The base of a clinic machine has a plastic skirt, and its rear wall has an opening through which service reaches valves and filling couplings. We want a cover for it. Datum: the middle of the opening, on the line of the wall's lower edge. The opening is 350 mm wide and 114 high, and runs out through the lower edge. The wall is 3.6 mm ABS, white and flat here, and leans inwards by 3°.

M4 threaded inserts sit in the wall at x = ±185 mm, 22 and 112 mm up. The wall's edge is only 10 mm above the floor, so nothing may hang below it. Staff will kick the cover now and then and wipe it with disinfectant. It comes off perhaps twice a year. Quantity: 150 a year.

A flat opening needs a flat cover, stiffened only along its free lower edge. I cut it by laser from 3 mm white ABS sheet, so it matches the wall and grows with it in the warmth. At 150 a year no mould would pay.

The cover is 390 x 134 mm with 10 mm corners. It laps the wall by 20 mm at both sides and at the top, which hides the cut edge. At the bottom it ends level with the wall, since there is no room below.

The four holes fall on the side laps, at ±185 mm, 10 mm outside the opening and 10 mm from the cover's own edge. They are 5 mm for M4 screws, which leaves 0.5 mm all round for errors in a formed wall. The wall backs the cover on three sides, so these need no ribs. The lower edge spans 350 mm with nothing behind it, just where toes land, and the bare sheet is too soft for kicks. As a strip 114 x 3 mm (E = 2200 MPa) it bows by 10 x 350³ / (48 x 2200 x 257) = 16 mm under only 10 N, and the lap at the top takes off no more than about half of that.

So the cover has a rib there: a strip 340 x 30 mm of the same 3 mm sheet, solvent-welded on edge to the back, centred in the opening and with its underside 2 mm above the lower edge. The lean of the wall drops the rib's inner side by 30 x sin 3° = 1.6 mm, so any lower it would hang below the wall. The frame stands 60 mm behind, so there is room. With 40 mm of the cover acting along with it (I = 20,800 mm⁴), a kick of 200 N bends the edge by 4 mm and stresses the rib to 21 MPa, about half of what ABS bears.

The model, in CadQuery:

```python
"""Hatch cover. Origin: the middle of its back face, 67 mm up the wall from the brief's datum; y runs up the wall, z outwards."""

import cadquery as cq

SIDES = (-1, 1)


def corners(x, y):
    return [(i * x, j * y) for i in SIDES for j in SIDES]


HATCH_W = 350
HATCH_H = 114
HATCH_T = 3
HATCH_LAP = 20
HATCH_COVER, HATCH_SCREWS = (HATCH_W + 2 * HATCH_LAP, HATCH_H + HATCH_LAP, 10), corners((HATCH_W + HATCH_LAP) / 2, 45)
HATCH_RIB, HATCH_RIB_UP = (340, HATCH_T, 30), 2  # a strip of the same sheet, welded on edge to the back, and its height above the lower edge


def make_hatch_cover():
    w, h, r = HATCH_COVER
    cover = (
        cq.Workplane("XY")
        .box(w, h, HATCH_T, centered=(True, True, False))
        .edges("|Z")
        .fillet(r)
        .faces(">Z")
        .workplane()
        .pushPoints(HATCH_SCREWS)
        .hole(5)
    )
    rib = (
        cq.Workplane("XY")
        .box(*HATCH_RIB, centered=(True, False, False))
        .translate((0, HATCH_RIB_UP - h / 2, -HATCH_RIB[2]))
    )
    return cover.union(rib)


result = make_hatch_cover()
```
